The base end of a hydrogen cylinder on top of a locomotive needs a guard against knocks from the right, by people, tools or branches.

Datum: lower front corner of the top rail's outer face. The rail is 45 mm high, with an M8 slot along its middle, 22.5 mm up. The cylinder is 140 mm in diameter and starts level with the rail's front end. Its axis is 143 mm up and 310 mm inboard. Don't rise above the cylinder's top, and leave everything behind 320 mm free, so that a strap ratchet can be worked. Design for 200 N pushed inward at the upper edge. Outdoor use; we build one locomotive a year, with one guard.

A flat plate screwed to the rail's face does this without a bracket. I make it of 4 mm S235 steel, laser-cut and powder-coated. At 1.2 kg it is heavier than aluminium, but three times as stiff at the same thickness.

It is 250 mm long and 190 mm high at the front, where it covers the cylinder to well above its axis. The top slopes to 145 mm and then to 100 mm at the rear, toward the ratchet's free space. All corners have a 3 mm radius, since people reach past it.

A 200 N push at the top acts 145 mm above the rail: 29 N m. The plate is that high only at its front corner, from where the load spreads over some 145 mm of its width: about 75 MPa, a third of the 235 MPa at which the steel yields. Two 9 mm holes, 140 mm apart on the slot's line, take M8 screws. With the push at the front corner, the front screw may take nearly all the pull. The plate tips on the rail's top edge, which is rounded by 3 mm and so lies 19.5 mm above the screws: about 1.5 kN, which is little for M8.

CAD program (FreeCAD, mm):

```python
"""Side shield. Its lower front corner is the origin, and its back lies on the rail's face at z = 0; x runs to the rear, y up and z outward."""

import FreeCAD as App
import Part
from FreeCAD import Vector

HALF = 22.5
CLEAR = {3: 3.4, 4: 4.5, 5: 5.5, 6: 6.6, 8: 9, 10: 11, 12: 13}
SHIELD_T = 4
SIDE_SHIELD, SIDE_SHIELD_BOLTS = [(0, 0), (250, 0), (250, 100), (200, 145), (0, 190)], (70, 210)


def drilled(part, points, d, z, depth):
    """Holes along z in the part."""
    return part.cut([Part.makeCylinder(d / 2, depth, Vector(x, y, z)) for x, y in points])


outline = Part.makePolygon([Vector(x, y, 0) for x, y in SIDE_SHIELD + SIDE_SHIELD[:1]])
shield = Part.Face(outline).extrude(Vector(0, 0, SHIELD_T))
corners = [e for e in shield.Edges if e.BoundBox.ZLength > SHIELD_T / 2]
shield = shield.makeFillet(3, corners)
shield = drilled(shield, [(x, HALF) for x in SIDE_SHIELD_BOLTS], CLEAR[8], 0, SHIELD_T)

result = shield
Part.show(result)
```
